- Black front of a small ball-shaped camera robot. It hides infrared lamps and a range sensor, which must work through it, and frames a clear window.
- Datum in mm: the ball's centre; u across, v up, w out along the face's axis. The ball's skin has radius 51, and the visor lies flush in it.
- Shells: round opening with its edge at w 32.5.
- Carrier behind: a dome of radius 48.75. Three lugs at 0, 90 and 180° reach inward to radius 33.6. They are 2.6 wide, with catching faces at w 30. Slots beside them admit catches up to 6.5 wide.
- Window: oblong, 64 x 35 x 1.2, centred near v -1.3, bonded in flush. A gate pad 2.4 wide stands behind its +u tip.
- Knocks from pets; a 0.5 m fall of the 0.4 kg robot.
- Must come off for repair without damage.
- Yearly need: 50,000.

The lamps and sensor need a material that looks black but passes infrared, and the catches have to bend. Infrared-passing polycarbonate does both. It is injection moulded in a polished cavity.

The wall is 2.2 thick and follows the ball. Its edge starts at w 32.65, which leaves a 0.15 gap to the shells. The window lies in a rebate 1.25 deep with 0.1 play round it, on a ledge that leaves room for 0.05 of adhesive. A notch in the ledge clears the window's gate pad.

Three tabs, 6 wide and 1.1 thick, pass the lugs and catch them in holes 3 wide. Each tab is 1.25 thick at its root and bends 0.5 over about 5.6 of free length: 1.5 × 1.25 × 0.5 / 5.6² = 3.0% strain, which polycarbonate stands for occasional opening if the root is rounded. A sharp outer corner, which is stretched as the tab bends, could crack. So each tab has a radius of 0.3 all round its root; that still clears the carrier, whose slots widen toward the visor. The tab's own corners have the same radius, so that the root's runs round them unbroken. Pushing the tabs inward frees the visor. Three slides pierce the holes.

CAD program (build123d, mm):

```python
"""Visor."""

import math
from build123d import *

BALL_R = 51
VISOR_CUT = 32.5
VISOR_R = 38.8
DRAFT = 0.6
WINDOW_HALF, WINDOW_H, WINDOW_MID, WINDOW_END = 14.5, 35, -1.1, -1.5
VISOR_T, WINDOW_T, WINDOW_PLAY, LEDGE_W, BOND = 2.2, 1.2, 0.1, 1.5, 0.05
GATE_PAD_L = 1
GATE_PAD_W = 2.4
GATE_PLAY = 0.5
CARRIER_BACK = 30
TAB_R = 33
TAB_T = 1.1
TAB_W = 6
TAB_END = 28.3
TAB_ANGLES = (0, 90, 180)
LUG_W = 2.6
VISOR_GAP = 0.15
ROOT_R = 0.3  # at the tabs' roots and corners


def tan(angle):
    return math.tan(math.radians(angle))


UP = (Align.CENTER, Align.CENTER, Align.MIN)


def rib(length, thick, height, mode=Mode.ADD, draft=DRAFT):
    """A drafted rib along x, with its crest on z = 0."""
    grow = height * tan(draft)
    Wedge(length + 2 * grow, height, thick + 2 * grow, grow, grow, length + grow, thick + grow, rotation=(90, 0, 0),
          align=(Align.CENTER, Align.MAX, Align.CENTER), mode=mode)


def globe(radius, mode=Mode.ADD):
    """A sphere about the origin, with its poles on the y axis."""
    Sphere(radius, rotation=(-90, 0, 90), mode=mode)


def window_outline(grow):
    with BuildSketch() as outline:
        SlotArc(Edge.make_three_point_arc((-WINDOW_HALF, WINDOW_END), (0, WINDOW_MID), (WINDOW_HALF, WINDOW_END)), WINDOW_H + 2 * grow)
    return outline.sketch


WINDOW_TIP = WINDOW_HALF + WINDOW_H / 2


def gate_patch(grow, play):
    """The tip of the window's outline that carries the gate pad, with so much play round it"""
    outline = window_outline(grow)
    with BuildSketch() as patch:
        add(outline)
        with Locations((WINDOW_TIP, WINDOW_END)):
            Rectangle(2 * (GATE_PAD_L + 2 * play), GATE_PAD_W + 2 * play, mode=Mode.INTERSECT)
    return patch.sketch


def tab_places(w):
    return [Rot(0, 0, a) * Pos(TAB_R + TAB_T / 2, 0, w) for a in TAB_ANGLES]


with BuildPart() as rebate:
    extrude(window_outline(WINDOW_PLAY), BALL_R + 1, dir=(0, 0, 1))
    globe(BALL_R - WINDOW_T - BOND, Mode.SUBTRACT)
with BuildPart() as tab:  # its corners are round, so that the root's radius runs on round them
    with Locations(Rot(180, 0, 0)):
        rib(TAB_T, TAB_W, 8)
    fillet(tab.edges().group_by(Axis.Z)[1], ROOT_R)
with BuildPart() as visor:  # black polycarbonate that passes infrared only
    globe(BALL_R)
    globe(BALL_R - VISOR_T, Mode.SUBTRACT)
    with Locations((0, 0, VISOR_CUT + VISOR_GAP)):
        Cylinder(VISOR_R, BALL_R, align=UP, mode=Mode.INTERSECT)
    add(rebate.part, mode=Mode.SUBTRACT)
    for opening in (window_outline(-LEDGE_W), gate_patch(WINDOW_PLAY, GATE_PLAY)):
        extrude(opening, BALL_R + 1, dir=(0, 0, 1), mode=Mode.SUBTRACT)
    with Locations(tab_places(TAB_END)):  # pushed inward from inside to free the visor
        add(tab.part)
    fillet(visor.edges().filter_by_position(Axis.Z, TAB_END + 6, TAB_END + 8), ROOT_R)  # where the tabs meet the wall
    with Locations(tab_places(CARRIER_BACK - 0.1)):
        Box(2 * TAB_T, LUG_W + 0.4, 2, align=UP, mode=Mode.SUBTRACT)

result = visor.part
```
